This is the hard core of a robot finger's last segment, 47 or 49.3 mm long with its soft skin, about 14 mm wide at the joint and 13 further out. Three go into each hand, 3,000 a year. From the joint's axis, x runs to the tip and z to the finger's back. The core turns 74° on a Ø3 axle, in two flanged bushes of Ø4.02 × 1.5 with 0.4 mm flanges, inside a fork 7.9 wide. A bar 2.5 thick drives it through a Ø2 pin at x −4.4, z 2.4, with up to 100 N. A torsion spring, 5.4 mm over its coil, sits round the axle and presses one straight leg on the core. The finger's shells end in ears of 4.6 mm radius round the axis. Objects press on the pad with 10 N, 42 mm from the axis. A rubber skin must be carried on the core.

Glass-filled nylon is stiff enough for 10 N at the pad, and at 3,000 a year one moulding replaces a milled part with many faces.

Behind, a tongue 6.7 mm wide enters the fork. A slot 4 mm wide takes the bar and the spring, and its floor, 2.7 mm ahead of the axis, is where the spring's leg bears. The cheeks beside it are about 1.35 mm thick. The bush bores are Ø4.07 for bonding, since a press fit in nylon relaxes. In front of the joint a collar, hollowed to clear the shells' ears, gives the rubber an edge to butt against.

The skin sits on a blade 4.2 mm thick that tapers toward the tip. At the collar the blade is about 8 mm high and sees 10 N × 35 mm = 350 N·mm, or some 8 MPa. It ends at least 3 mm short of the fingertip, which leaves that end soft.

CAD program (FreeCAD, mm):

```python
"""Fingertip."""

import math
import FreeCAD as App
import Part
from FreeCAD import Vector

DRAFT = 1
PITCH = 19.3
FINGERS = {"index": (136.6, 1.5 * PITCH, 2, 47, 31), "middle": (137, 0.5 * PITCH, 0, 49.3, 40),
           "ring": (136.7, -0.5 * PITCH, -3, 47, 46), "little": (135.3, -1.5 * PITCH, -6, 41.3, 39)}
BAR_HEAD = (-4.4, 2.4)
PIN = 2
BUSH_BONDED = 4.07
LUG = 2.3
TIP_SLOT = 2
TIP_TONGUE = 3.35
WIRE = 0.5
COIL = 2.45
EAR, HOOD, TANG, DOME = 4.6, 2.4, 2.1, 6
COLLAR = [(EAR + 2, -14, 0), (EAR + 2, 3, 3), (HOOD + 1.7, 7, 3), (HOOD + 1.7, 14, 0)]      # where a tip's collar meets its sleeve


def fingertip_skin(finger):
    length = FINGERS[finger][3]
    return [(1, 7.1, -6.3, 8.4, 2.6), (length - 29, 6.3, -5.8, 6.8, 2.5), (length - 16, 6.7, -8.2, 4.2, 2.4), (length - DOME, 6.3, -9.6, 1, 2.4)]


def belt(wheels, depth):
    """A belt laid anticlockwise round wheels (x, z, r), drawn in by the draft at y = -depth; it passes inside those with a negative radius."""
    normals = [math.atan2(b[1] - a[1], b[0] - a[0]) - math.acos((a[2] - b[2]) / math.dist(a[:2], b[:2]))
               for a, b in zip(wheels, wheels[1:] + wheels[:1])]
    inset = depth * math.tan(math.radians(DRAFT))

    drawn = []
    for k, (x, z, r) in enumerate(wheels):
        if r:
            drawn.append((x, z, r - inset))
        else:                                           # a sharp corner stays sharp
            middle = (normals[k - 1] + normals[k]) / 2
            reach = inset / math.cos((normals[k] - normals[k - 1]) / 2)
            drawn.append((x - reach * math.cos(middle), z - reach * math.sin(middle), 0))

    def rim(wheel, angle):
        return Vector(wheel[0] + wheel[2] * math.cos(angle), -depth, wheel[1] + wheel[2] * math.sin(angle))

    edges = []
    for k, wheel in enumerate(drawn):
        on, off = normals[k - 1], normals[k]
        if wheel[2]:
            wrap = (off - on) % math.copysign(math.tau, wheel[2])
            edges.append(Part.Arc(rim(wheel, on), rim(wheel, on + wrap / 2), rim(wheel, off)).toShape())
        edges.append(Part.LineSegment(rim(wheel, off), rim(drawn[(k + 1) % len(drawn)], off)).toShape())
    return Part.Wire(edges)


def drafted(wheels, depth):
    """The solid inside a belt, from y = 0 to y = -depth."""
    return Part.makeLoft([belt(wheels, 0), belt(wheels, depth)], True, True)


def rounded(*corners):
    """The wheels for a belt with anticlockwise corners (x, z, fillet radius)."""
    wheels = []
    for k, (x, z, radius) in enumerate(corners):
        corner = Vector(x, z, 0)
        back, on = ((Vector(*corners[(k + step) % len(corners)][:2], 0) - corner).normalize() for step in (-1, 1))
        sine = on.cross(back).z
        centre = corner + (back + on) * (radius / abs(sine) if radius else 0)
        wheels.append((centre.x, centre.y, math.copysign(radius, sine)))
    return wheels


def even(rows, count):
    """Rows at even steps of x, on curves through the given ones that never overshoot them."""
    rates = [[(v - u) / (b[0] - a[0]) for u, v in zip(a, b)] for a, b in zip(rows, rows[1:])]
    slopes = [rates[0], *([2 * p * q / (p + q) if p * q > 0 else 0 for p, q in zip(a, b)] for a, b in zip(rates, rates[1:])), rates[-1]]
    out = []
    for i in range(count):
        x = rows[0][0] + (rows[-1][0] - rows[0][0]) * i / (count - 1)
        k = min(sum(row[0] <= x for row in rows), len(rates)) - 1
        step = rows[k + 1][0] - rows[k][0]
        t = (x - rows[k][0]) / step
        out.append([(1 + 2 * t) * (1 - t) ** 2 * a + t * (1 - t) ** 2 * step * p + t * t * (3 - 2 * t) * b + t * t * (t - 1) * step * q
                    for a, b, p, q in zip(rows[k], rows[k + 1], slopes[k], slopes[k + 1])])
    return out


def spline(points, start, end):
    """The cubic spline through points at parameters 0, 1, 2..., with the given derivatives at its ends."""
    first, last = points[0] + start * (1 / 3), points[-1] - end * (1 / 3)
    sums = [point * 6 for point in points[1:-1]]
    sums[0] = sums[0] - first * 1.5
    sums[-1] = sums[-1] - last * 1.5
    pivots = [3.5] + [4.0] * (len(sums) - 2) + [3.5]
    for i in range(1, len(sums)):
        sums[i] = sums[i] - sums[i - 1] * (1 / pivots[i - 1])
        pivots[i] -= 1 / pivots[i - 1]
    inner = [sums[-1] * (1 / pivots[-1])]
    for i in range(len(sums) - 2, -1, -1):
        inner.append((sums[i] - inner[-1]) * (1 / pivots[i]))
    curve = Part.BSplineCurve()
    curve.buildFromPolesMultsKnots([points[0], first, *inner[::-1], last, points[-1]], [4] + [1] * len(sums) + [4],
                                   [float(k) for k in range(len(points))], False, 3)
    return curve.toShape()


def half_oval(x, half, z0, z1, fullness, spans=14):
    """One side of a digit's section, from its palm side to its back; it leans in from the parting by the draft."""
    mid, high, lean = (z0 + z1) / 2, (z1 - z0) / 2, abs(half) * math.tan(math.radians(1.5 * DRAFT))
    power = 2 / fullness
    fine = []
    for k in range(401):
        out = math.sin(k * math.pi / 400) ** power if 0 < k < 400 else 0
        cosine = math.cos(k * math.pi / 400)
        fine.append(Vector(x, half * out, mid - (high - lean * out) * math.copysign(abs(cosine) ** power, cosine)))
    run = [0]
    for a, b in zip(fine, fine[1:]):
        run.append(run[-1] + (b - a).Length)
    points = [fine[0]]
    for k in range(1, spans):
        s = run[-1] * k / spans
        i = sum(r <= s for r in run) - 1
        points.append(fine[i] + (fine[i + 1] - fine[i]) * ((s - run[i]) / (run[i + 1] - run[i])))
    points.append(fine[-1])
    ways = [Vector(0, way * half, lean).normalize() * (run[-1] / spans) for way in (1, -1)]
    return spline(points, *ways)


def limb(rows, dome):
    """The -y half of a digit's smooth body through rows; dome closes its end."""
    rows = even(rows, 12)
    x, half, z0, z1, n = rows[-1]
    slopes = [(b - a) / (x - rows[-2][0]) for a, b in zip(rows[-2], rows[-1][:4])]
    for angle in (22, 42, 58, 72, 83):
        on, size = dome * math.sin(math.radians(angle)), math.cos(math.radians(angle))
        low, high = z0 + slopes[2] * on, z1 + slopes[3] * on
        rows.append((x + on, (half + slopes[1] * on) * size, (low + high - (high - low) * size) / 2, (low + high + (high - low) * size) / 2, n))
    sections = [Part.Wire([half_oval(x, -half, z0, z1, n), Part.LineSegment(Vector(x, 0, z1), Vector(x, 0, z0)).toShape()])
                for x, half, z0, z1, n in rows]
    return Part.makeLoft(sections, True, False, False, 8)


def tang(rows):
    """The blade that carries a sleeve."""
    x, _, low, high, _ = rows[-1]
    return drafted([(EAR + 0.8, -3, 0), (x + 0.5, (low + high) / 2, 2.4), (EAR - 0.4, 5.6, 0)], TANG)


def prism(points, way):
    """The solid that a polygon sweeps."""
    return Part.Face(Part.makePolygon(points + points[:1])).extrude(way)


def tip_slot():
    """The slot for the bar and the spring, whose leg bears on its floor; it has draft toward its mouth."""
    floor = COIL + WIRE / 2
    slot = prism([Vector(floor, -TIP_SLOT, -12), Vector(floor, TIP_SLOT, -12),
                  Vector(floor - 20, TIP_SLOT + 0.2, -12), Vector(floor - 20, -TIP_SLOT - 0.2, -12)], Vector(0, 0, 24))
    # the collar stays whole
    collar = prism([Vector(HOOD, -TIP_TONGUE, 4.3), Vector(floor, -TIP_TONGUE, 3),
                    Vector(floor, -TIP_TONGUE, 12), Vector(HOOD, -TIP_TONGUE, 12)], Vector(0, 2 * TIP_TONGUE, 0))
    return slot.cut(collar)


finger = "index"
rows = fingertip_skin(finger)
head = BAR_HEAD

# collar, hollowed for the shell's ears
collar = drafted(rounded(*COLLAR, (HOOD, 14, 0), (HOOD, 4.3, 0.6), (EAR + 0.3, 1.8, 2), (EAR + 0.3, -14, 0)), 9)
tip = limb(rows, DOME).common(collar)
# tongue with the bar's lug
tongue = drafted([(0, 0, 3.8), (EAR + 1, -3.7, 0), (EAR + 1, 3, 0), (HOOD + 0.8, 6.6, 0), (*head, LUG - 0.1)], TIP_TONGUE)
tip = tip.fuse(tongue).removeSplitter()
tip = tip.fuse(tang(rows)).removeSplitter()
tip = tip.fuse(tip.mirror(Vector(0, 0, 0), Vector(0, 1, 0))).removeSplitter()

for x, z, radius in ((0, 0, BUSH_BONDED / 2), (*head, PIN / 2)):
    tip = tip.cut(Part.makeCylinder(radius, 2 * TIP_TONGUE, Vector(x, -TIP_TONGUE, z), Vector(0, 1, 0)))
tip = tip.cut(tip_slot()).removeSplitter()

result = tip
Part.show(result)
```
